Background: four of these arms raise a 500 kg rack on a warehouse robot. Each sits on the end of a lift shaft and pushes a link up through half a turn.

- Shaft end: 30 mm, key 8 x 7 x 22, with a 25 mm long seat between a spacer and a circlip. The key's angle is free, but the same on all four.
- Link pin: 16 mm, 30 mm from the shaft's axis and parallel to it, standing out on the outer side only. The link's middle runs 12 mm outside the arm.
- Load at the pin: up to 2.3 kN, which makes up to 70 N m at the shaft.
- All four must have the same throw, or the load tilts.
- A suspension arm swings close by: nothing may reach beyond 50 mm from the shaft's axis.
- Yearly quantity: 800.

Equal throw is the point that decides the process. The arm is milled from C45 flat bar with both bores made in one set-up, so the 30 mm between them doesn't depend on re-clamping.

It fills the whole 25 mm seat. The pin is held at one end only, with the link 12 mm outside, and a long press seat resists that overhang best.

Round the shaft the arm has a radius of 27, which leaves 12 mm of metal. Round the pin it has 18, which leaves 10 mm and ends the swing at 48 mm, inside the 50 allowed. Straight tangents join the two.

Only 7 mm of steel remain between the bores. A keyway there would leave less than 4, so it is broached on the far side. The key bears 70 N m / 15 mm = 4.7 kN over 14 x 3 mm, or 111 MPa.

Each bore has a chamfer on the side from which its shaft or pin enters.

CAD program (build123d, mm):

```python
"""Crank. The pin stands at -x, the keyway opposite."""

import math
from build123d import *

THROW = 30
BEARING_BORE = 30
CRANK_T = 25
CRANK_R = 27
CRANK_TIP_R = 18
PIN_D = 16
CRANK_KEY = (8, 7, 22)
KEY_DEPTHS = {6: (3.5, 2.8), 8: (4, 3.3), 10: (5, 3.3)}  # DIN 6885: in the shaft, in the hub
LEAD_IN = 0.5
DOWN = (Align.CENTER, Align.CENTER, Align.MAX)


def holes(d, points):
    """Round holes in the sketch that is being drawn."""
    with Locations(*points):
        Circle(d / 2, mode=Mode.SUBTRACT)


def lead_in(d, points, z, way=1):
    """Chamfers the mouths of bores in the face at z, which looks that way along z."""
    with Locations(*[Location((x, y, z), (90 - 90 * way, 0, 0)) for x, y in points]):
        Cone(d / 2 - LEAD_IN, d / 2 + LEAD_IN, 2 * LEAD_IN, align=DOWN, mode=Mode.SUBTRACT)


def hub_keyway(bore, width):
    """A bore's keyway along +x (DIN 6885)."""
    with BuildSketch() as way:
        Rectangle(bore / 2 + KEY_DEPTHS[width][1], width, align=(Align.MIN, Align.CENTER))
    return way.sketch


lean = math.asin((CRANK_R - CRANK_TIP_R) / THROW)
u, v = -math.sin(lean), math.cos(lean)
with BuildPart() as crank:
    with BuildSketch():
        with BuildLine():
            hub = ThreePointArc((CRANK_R * u, -CRANK_R * v), (CRANK_R, 0), (CRANK_R * u, CRANK_R * v))
            tip = ThreePointArc((CRANK_TIP_R * u - THROW, CRANK_TIP_R * v), (-THROW - CRANK_TIP_R, 0), (CRANK_TIP_R * u - THROW, -CRANK_TIP_R * v))
            Line(hub @ 1, tip @ 0)
            Line(tip @ 1, hub @ 0)
        make_face()
        holes(BEARING_BORE, [(0, 0)])
        holes(PIN_D, [(-THROW, 0)])
        add(hub_keyway(BEARING_BORE, CRANK_KEY[0]), mode=Mode.SUBTRACT)
    extrude(amount=CRANK_T)
    lead_in(BEARING_BORE, [(0, 0)], 0, -1)
    lead_in(PIN_D, [(-THROW, 0)], CRANK_T)

result = crank.part
```
